A second servo helps to turn each knee and lift joint of our robot through two coupling rods. You design the crank on that servo: twelve a robot, 36 a year.

Heights are from the horn's face. The horn is 26 mm across and has an 8 mm pilot, 1.5 mm high, and M2.5 threads 4 mm deep on a 22 mm circle. A four-point contact bearing, 25.4 mm bore and 6.35 mm wide, sits round the axis in a boss of the leg that ends 5.4 mm up. It is there to keep the rods' pull off the servo.

The rods run on two posts, 21 mm from the axis and 76° apart, whose journals begin 12.8 mm up. Below that each post has a 6.94 mm spigot, 1.5 mm long, that stands on the floor of its seat. The M4 screws through the posts end 6.1 mm up. At stall the servo gives 10 N m, and the two rods together pull with up to 600 N, 14.9 mm up.

The rods' 600 N acts 11.6 mm outside the bearing's middle, so the crank must hand 7 N m to the bearing. I mill journal and ears from one piece of 6061-T6; a joint between them would be the weak place.

The journal is 25.35 mm across, 0.05 under the bearing's bore for retaining compound, and 6.5 mm long. A 27 mm shoulder above it traps the inner ring against the horn. The horn's screws lie so near the journal's edge that only 0.3 mm of wall would remain, so their holes open into it as slots. Their heads sit 9 mm up, and M2.5 by 12 screws go 3 mm into the horn. Four blind holes save mass.

The ears run from 6.9 to 12.4 mm, 1.5 mm clear of the boss. Each post's seat has its floor at 11.3 mm, which puts the journal at the right height. Below it 4.4 mm of M4 thread remain, more than one diameter.

CAD program (FreeCAD, mm):

```python
"""Crank."""

import FreeCAD as App
import Part
from FreeCAD import Vector
from math import acos, atan2, cos, degrees, hypot, radians, sin

CRANK_R, PIN_ANGLE = 21, 38
SERVO_H = 44
HORN_PCD = 22
HORN_FACE = SERVO_H / 2 + 2.6
PILOT_D = 8
HORN_HOLE = 2.7
HORN_BORE = 5.3
LEAD_IN = 0.4
FORK_HALF = 33
CRANK_HUB_D, CRANK_EAR = 27, 5.5
CRANK_UNDER, CRANK_GRIP, CRANK_T = 6.9, 9, 12.4  # over the horn: the ears' underside, the hub's face, the ears' top
DRIVE_HUB_T = FORK_HALF - HORN_FACE
CRANK_SEAT = PILOT_D + 0.1
INCH = 25.4
CRANK_BEARING = (INCH, INCH * 11 / 8, INCH / 4)  # JHA10XL0, four-point contact: bore, outside, width
CRANK_JOURNAL_D, CRANK_JOURNAL_L, CRANK_HOLLOWS = CRANK_BEARING[0] - 0.05, 6.5, 17  # the last is the circle of four blind holes
PINS = [(CRANK_R * cos(radians(PIN_ANGLE)), s * CRANK_R * sin(radians(PIN_ANGLE))) for s in (1, -1)]
CRANK_WEDGE = [(*PINS[1], CRANK_EAR), (*PINS[0], CRANK_EAR), (4, 0, 4)]
CRANK_OUTLINE = [*CRANK_WEDGE[:2], (0, 0, CRANK_HUB_D / 2)]
SPIGOT_D = 7
SPIGOT_L = 1.5
COLLAR_L = 4.4
CRANK_POST_FLOOR = DRIVE_HUB_T + COLLAR_L - SPIGOT_L
UP, DOWN = Vector(0, 0, 1), Vector(0, 0, -1)


def polar(r, angle):
    return r * cos(radians(angle)), r * sin(radians(angle))


def horn_holes(start, circle=HORN_PCD):
    return [polar(circle / 2, start + 90 * k) for k in range(4)]


def belt(z, *rounds):
    """The outline of a band drawn tight round circles (x, y, r), given anticlockwise, at height z."""
    turns = []
    for (ax, ay, ar), (bx, by, br) in zip(rounds, rounds[1:] + rounds[:1]):
        turns.append(degrees(atan2(by - ay, bx - ax) - acos((ar - br) / hypot(bx - ax, by - ay))))
    arcs = []
    for (x, y, r), before, after in zip(rounds, turns[-1:] + turns[:-1], turns):
        sweep = (after - before) % 360
        arcs.append([Vector(x, y, z) + Vector(*polar(r, before + sweep * k / 2), 0) for k in range(3)])
    edges = []
    for arc, following in zip(arcs, arcs[1:] + arcs[:1]):
        edges.append(Part.Arc(*arc).toShape())
        edges.append(Part.LineSegment(arc[2], following[0]).toShape())
    return Part.Face(Part.Wire(edges))


def bore(at, way, *steps):
    """A stepped hole from a point along a direction: (diameter, depth from that point), ..."""
    holes = [Part.makeCylinder(d / 2, depth, at, way) for d, depth in steps]
    return holes[0].multiFuse(holes[1:]) if holes[1:] else holes[0]


def mouth(at, way, d):
    """The lead-in of a hole."""
    return Part.makeCone(d / 2 + LEAD_IN, d / 2, LEAD_IN, at, way)


def pin_holes(clock, grip, top, floor, pocket):
    """Holes for the horn's screws and pilot, and a tapped seat for each post."""
    holes = [bore(Vector(x, y, 0), UP, (HORN_HOLE, grip)) for x, y in horn_holes(clock)]
    holes += [bore(Vector(x, y, top), DOWN, (SPIGOT_D, top - floor), (4, top)) for x, y in PINS]
    return [*holes, bore(Vector(0, 0, 0), UP, (CRANK_SEAT, pocket)), *(mouth(Vector(x, y, top), DOWN, SPIGOT_D) for x, y in PINS)]


def make_crank():
    """Turned by the second servo's horn, and carried by a bearing on its own journal. The screws' holes open into the journal as slots."""
    journal = Part.makeCylinder(CRANK_JOURNAL_D / 2, CRANK_JOURNAL_L)
    journal = journal.makeChamfer(LEAD_IN, [e for e in journal.Edges if e.CenterOfMass.z < 0.01])
    slot = Part.makeBox(HORN_HOLE, HORN_HOLE, CRANK_JOURNAL_L, Vector(HORN_PCD / 2, -HORN_HOLE / 2, 0))
    journal = journal.cut([slot.rotated(Vector(0, 0, 0), UP, 90 * k) for k in range(4)])

    hub = Part.makeCylinder(CRANK_HUB_D / 2, CRANK_UNDER - CRANK_JOURNAL_L, Vector(0, 0, CRANK_JOURNAL_L))
    outline = belt(CRANK_UNDER, *CRANK_OUTLINE).extrude(Vector(0, 0, CRANK_GRIP - CRANK_UNDER))
    wedge = belt(CRANK_GRIP, *CRANK_WEDGE).extrude(Vector(0, 0, CRANK_T - CRANK_GRIP))
    wedge = wedge.cut(bore(Vector(*horn_holes(0)[0], CRANK_GRIP), UP, (HORN_BORE, CRANK_T - CRANK_GRIP)))
    crank = journal.multiFuse([hub, outline, wedge]).removeSplitter()

    holes = [*pin_holes(0, CRANK_GRIP, CRANK_T, CRANK_POST_FLOOR, CRANK_JOURNAL_L), mouth(Vector(0, 0, 0), UP, CRANK_SEAT)]
    holes += [bore(Vector(x, y, 0), UP, (HORN_BORE, CRANK_JOURNAL_L)) for x, y in horn_holes(45, CRANK_HOLLOWS)]
    return crank.cut(holes).removeSplitter()


result = make_crank()
Part.show(result)
```
